An exoskeleton's foot ends in a thin metal plate that floats on force sensors. This part lies under the plate and meets the floor.

Requirements:
- Plate outline: a belt round circles (x, y, radius), where "hollow" ones press it in: (−34, 72, 45), hollow (−64, 20, 13), (−46, −10, 5), (46, −10, 5), hollow (97, −23.5, 46), (125, 72, 53), (161, 75, 43) and back by (125, 72, 53).
- Four M5 screws with 9.5 mm heads sit above the plate at (±36, ±7). They must come out with this part in place.
- Up to 1,240 N on one foot, on smooth hospital floors that mustn't be marked by metal.
- It must bend no sensor reading by catching on anything above the plate.
- Left and right feet are mirror images; one shape for both is wanted.
- 200 a year.

A flat shape that needs grip is die cut from NBR rubber sheet. The sheet is 2 mm thick, which keeps the foot low and adds little weight.

The outline follows the plate but stands 1 mm outside it all round. The plate's metal edge then stays off the floor when the foot tilts. The rubber lies flat under the plate and touches nothing else above it, so no weight bypasses the floating plate.

Four 10 mm holes lie under the screws. A 9.5 mm head passes through them, and the foot comes apart without peeling off the rubber.

Both faces are plain. Turned over, the same piece fits the other foot, so one cutting die serves all 200.

The part in CadQuery (millimetres):

```python
"""Sole."""

import math
import cadquery as cq


def polar(radius, degrees, centre=(0, 0)):
    return centre[0] + radius * math.cos(math.radians(degrees)), centre[1] + radius * math.sin(math.radians(degrees))


ANKLE_HALF = 16
ANKLE_END = 52
FOOT_BOLTS = [(x, y) for x in (-36, 36) for y in (-7, 7)]  # y runs inward on the foot's plates
FOOT_Y, HEEL, TOE = 72, -80, 205
SOLE_T = 2


def heading(a, b):
    """Direction of the tangent from one circle (x, y, r) to the next; a circle with r > 0 lies on the left."""
    return math.degrees(math.atan2(b[1] - a[1], b[0] - a[0]) - math.asin(round((b[2] - a[2]) / math.dist(a[:2], b[:2]), 12)))


def wrap(circle, arriving, leaving, count):
    """Points on a circle, from where a line of one heading meets it to where the next leaves."""
    turn = (leaving - arriving) % 360 - 360 * (circle[2] < 0)
    return [polar(circle[2], arriving - 90 + turn * k / (count - 1), circle) for k in range(count)]


def band(circles):
    """The outline of a band laid anticlockwise round circles; those with r < 0 press it in."""
    arcs = [wrap(c, heading(circles[k - 1], c), heading(c, circles[(k + 1) % len(circles)]), 3) for k, c in enumerate(circles)]
    start, middle, end = arcs[0]
    outline = cq.Workplane("XY").moveTo(*start).threePointArc(middle, end)
    for start, middle, end in arcs[1:]:
        outline = outline.lineTo(*start).threePointArc(middle, end)
    return outline.close()


HEEL_ROUND = (HEEL + 46, FOOT_Y, 46)
EAR = [(-ANKLE_END - 12, 20, -12), (6 - ANKLE_END, 6 - ANKLE_HALF, 6), (ANKLE_END - 6, 6 - ANKLE_HALF, 6)]


def foot_outline():
    return band([HEEL_ROUND, *EAR, (ANKLE_END + 45, -23.5, -45), (125, FOOT_Y, 54), (TOE - 44, FOOT_Y + 3, 44), (125, FOOT_Y, 54)])


result = (
    foot_outline()
    .pushPoints(FOOT_BOLTS)
    .circle(10 / 2)  # the footplate unbolts with its sole on
    .extrude(SOLE_T)
)
```
